- Links a robot's lift screw, its guide and its tool shaft, and travels 200 mm up and down. Datum: tool shaft's axis, plate's underside z 0.
- Guide carriage: vertical face at x 76, four M4 screws on 38 mm across and 30 high, centred at z 20.
- Ball nut, from below at x 48: 28 mm body reaching up 40 mm, flange with four M5 on 38 mm. It finds its own place before it is tightened.
- Shaft bearings: a matched pair, 42 mm outside, 24 high, put in from above. A plate on four M4 at 38 x 38 mm clamps their outer rings; the shaft's 25 mm body passes below.
- The cover around it leaves 58 mm of width and ends 30 mm ahead of the shaft, with 15 mm inner corners.
- Worst load: 3 kN up or down at the screw's axis when the loaded lift hits its end buffer.
- 200 a year.

The two bores must stay parallel to each other and true to the guide's face, so the plate is one block of 6061-T6, with both bores milled in the same set-up. It is 103 mm long, 54 wide and 40 high, with 12 mm corners at the nose to follow the cover.

The bearing seat is 42 mm H6 and 23.5 mm deep, so the pair stands 0.5 mm proud and the clamp plate bears on the rings, not on the block. A 36 mm hole below lets the shaft through and leaves a shoulder.

The nut's bore is 29 mm round a 28 mm body, so the nut can settle on the screw before its flange is tightened.

The section through that bore carries the most bending: 25 mm of width, 40 high, 6,700 mm³. A 3 kN blow with the load 48 mm away gives 144 N m, so about 22 MPa. Between the bores 12.5 mm of metal remain.

CAD program (CadQuery, mm):

```python
"""Lift plate. Here the tool shaft's axis is at x -400 and the plate's underside at z 322."""

import cadquery as cq

PITCH = {3: 0.5, 4: 0.7, 5: 0.8, 6: 1, 8: 1.25, 10: 1.5}  # ISO 261 coarse
LEAD_IN = 0.5
OUTER_REACH = 400
QUILL_AT = (-OUTER_REACH, 0)
SCREW_AT = (-352, 0)
BALL_NUT = dict(d=28, flange=48, flats=40, flange_t=10, circle=38, thread=12)  # DIN 69051 form B
BALL_NUT_BORE = 29  # the nut isn't piloted: it finds its place on the screw before its flange is screwed up
LIFT_BEARING = dict(bore=20, outer=42, width=12, shoulder=36, z=338.5)  # 7004, a matched pair: clamped face to face, it has its preload
RAIL_X = -300
CARRIAGE = dict(width=47, height=24, length=61, flange_t=8, holes=(38, 30), thread=9.5)
LIFT_Z, LIFT_T, LIFT_W, LIFT_CORNER = 322, 40, 54, 12
LIFT_BACK = RAIL_X - CARRIAGE["height"]
KEEPER_HOLES = (38, 38)
KEEPER_THREAD = 10.5


def tapped(points, m, depth):
    """Blind threads, drilled two pitches deeper; depth is signed along the workplane's normal."""
    drilled = depth + 2 * PITCH[m] * (1 if depth > 0 else -1)
    threads = points.circle(m / 2).extrude(depth)
    return threads.union(points.circle(core(m) / 2).extrude(drilled))


def core(m):
    return round(m - PITCH[m] + 0.01, 1)


top = LIFT_Z + LIFT_T
front = QUILL_AT[0] - LIFT_W / 2

quill_top = cq.Workplane("XY", origin=(*QUILL_AT, top))
screw_bottom = cq.Workplane("XY", origin=(*SCREW_AT, LIFT_Z))
carriage_face = cq.Workplane("YZ", origin=(LIFT_BACK, 0, LIFT_Z + LIFT_T / 2))

plate = (
    cq.Workplane("XY", origin=(front, 0, LIFT_Z))
    .box(LIFT_BACK - front, LIFT_W, LIFT_T, centered=(False, True, False))
    .edges("|Z and >X").fillet(1)
    .edges("|Z and <X").fillet(LIFT_CORNER)
)

# Fitted bores with a lead-in at the face
plate = (
    plate
    .cut(quill_top.circle(LIFT_BEARING["outer"] / 2).extrude(LIFT_BEARING["z"] - top))
    .cut(quill_top.circle(LIFT_BEARING["shoulder"] / 2).extrude(-LIFT_T))
    .cut(screw_bottom.circle(BALL_NUT_BORE / 2).extrude(LIFT_T))
    .edges(cq.selectors.NearestToPointSelector((*QUILL_AT, top))).chamfer(LEAD_IN)
    .edges(cq.selectors.NearestToPointSelector((*SCREW_AT, LIFT_Z))).chamfer(LEAD_IN)
)

result = (
    plate
    .cut(tapped(quill_top.rarray(*KEEPER_HOLES, 2, 2), 4, -KEEPER_THREAD))
    .cut(tapped(screw_bottom.polarArray(BALL_NUT["circle"] / 2, 45, 360, 4), 5, BALL_NUT["thread"]))
    .cut(tapped(carriage_face.rarray(*CARRIAGE["holes"], 2, 2), 4, -CARRIAGE["thread"]))
)
```
